The inner wall of an ice cream mix tank is made of two identical pieces, joined to each other and closed by a separate floor and a top collar. Design that piece.

Datum: tank centre, top of the floor plate.

- The floor plate is 320 × 240 mm with 25 mm corner radii; the wall stands on it, flush with its edge.
- The collar lies on the wall's upper edge, 184.5 mm above the floor plate.
- Together the two pieces must hold at least 10 litres of mix, up to 12 in use.
- An 8 mm copper cooling coil is soldered round the outside, and foam is then poured behind the wall.
- Food contact at about 2 °C; washed by hand every day, with no crevice that a sponge cannot reach.
- Two per tank, 600 a year.

Mix and daily washing call for 304 stainless. The foam behind the wall backs it against the mix, whose pressure is under 2 kPa, so 1 mm sheet is enough in use. While it rises, though, the foam can press on the wall with 10 kPa or more, which would bow the long sides inward by over a millimetre; a close-fitting block must fill the tank until the foam has set. Thin sheet also passes the cold from the coil quickly.

Each piece is a U, laser cut and bent twice: 240 mm across and 160 mm deep. The corners have a 24 mm inside radius, which follows the floor plate's 25 mm outside and lets a sponge wipe round them.

Splitting the wall this way puts both seams in the middle of the long sides. There the sheet is flat, so the weld is straight and can be ground smooth from inside. A seam in a corner would be hard to finish.

The joint with the floor is such a corner, but a U can't be bent to avoid it: its square lower edge meets the flat plate all round, and a weld from outside alone would leave a sharp corner with a crevice that no sponge reaches. This joint is therefore welded from inside with filler, before the collar goes on, and the weld is dressed to a radius of at least 3 mm. The block that holds the wall against the foam has its lower edges bevelled to clear this weld. The seam under the collar is welded from inside too, and ground smooth.

The inside is 318 × 238 mm, about 75,200 mm² with its corners, so 184.5 mm of height holds 13.9 litres to the brim, and 12 litres stay 25 mm below it.

The part in build123d (millimetres):

```python
"""Tank liner: the half on the +x side. x and y start at the tank's centre, but z starts at the ground: the top of the floor plate lies at z = 1140.5."""

import math
from build123d import *

X, Y, Z = Vector(1, 0, 0), Vector(0, 1, 0), Vector(0, 0, 1)
THIN = 1.5
PLATE = 3
BARREL_Z = 1032
FLANGE_HALF = 64
BREAK_T = 10
TANK_Z = BARREL_Z + FLANGE_HALF + BREAK_T
TANK_TOP = 1325
TANK_LINER = (320, 240)
TANK_FOAM = 30
TANK_R = 25
SKIN_T = 1
TANK_FLOOR = TANK_Z + PLATE + TANK_FOAM


def across(axis, at):
    """The sketch plane square to an axis: (y, z) across X, (x, z) across Y, (x, y) across Z."""
    return {"X": Plane.YZ.offset(at), "Y": Plane.XZ.offset(-at), "Z": Plane.XY.offset(at)}[axis]


def outline(corners):
    """A sketch through corners (u, v) or (u, v, radius)."""
    points, turns = [Vector(c[0], c[1]) for c in corners], []
    for k, corner in enumerate(corners):
        here = points[k]
        back, on = (points[k - 1] - here).normalized(), (points[(k + 1) % len(points)] - here).normalized()
        radius, half = (corner[2] if len(corner) > 2 else 0), math.radians(back.get_angle(on)) / 2
        reach = radius / math.tan(half)
        turns.append((here + back * reach, here + (back + on).normalized() * (radius / math.sin(half) - radius), here + on * reach) if radius else (here,))
    with BuildSketch() as sketch:
        with BuildLine():
            for last, turn in zip(turns[-1:] + turns, turns):
                if (turn[0] - last[-1]).length > 1e-6:
                    Line(last[-1], turn[0])
                if len(turn) == 3:
                    ThreePointArc(*turn)
        make_face()
    return sketch.sketch


def prism(axis, sketch, start, end, mode=Mode.ADD):
    """Extrudes a sketch along an axis."""
    extrude(across(axis, start) * sketch, amount=end - start, dir={"X": X, "Y": Y, "Z": Z}[axis], mode=mode)


def bent(path, t):
    """The section of folded sheet. The metal lies left of the path; bends have an inside radius of t, or a corner's third number."""
    points = [Vector(p[0], p[1]) for p in path]
    ways = [(b - a).normalized() for a, b in zip(points, points[1:])]
    near, far = [], []
    for k, point in enumerate(points):
        before, after = ways[max(k - 1, 0)], ways[min(k, len(ways) - 1)]
        normal = Z.cross(before + after).normalized()
        other = point + normal * (t / normal.dot(Z.cross(after)))
        inside, turn = (path[k][2] if len(path[k]) > 2 else t), before.cross(after).Z
        radii = (0, 0) if abs(turn) < 1e-9 else (inside + t, inside) if turn > 0 else (inside, inside + t)
        near.append((point.X, point.Y, radii[0]))
        far.append((other.X, other.Y, radii[1]))
    return outline(near + far[::-1])


def fold(axis, path, t, start, end):
    prism(axis, bent(path, t), start, end)


def tank_half(size, radius, low):
    x, y = size[0] / 2, size[1] / 2
    fold("Z", [(0, -y), (x, -y, radius), (x, y, radius), (0, y)], SKIN_T, low, TANK_TOP)


with BuildPart() as liner:
    tank_half(TANK_LINER, TANK_R - SKIN_T, TANK_FLOOR + THIN)  # its lower edge is welded to the floor plate from inside, and the weld dressed to a radius of at least 3

result = liner.part
```
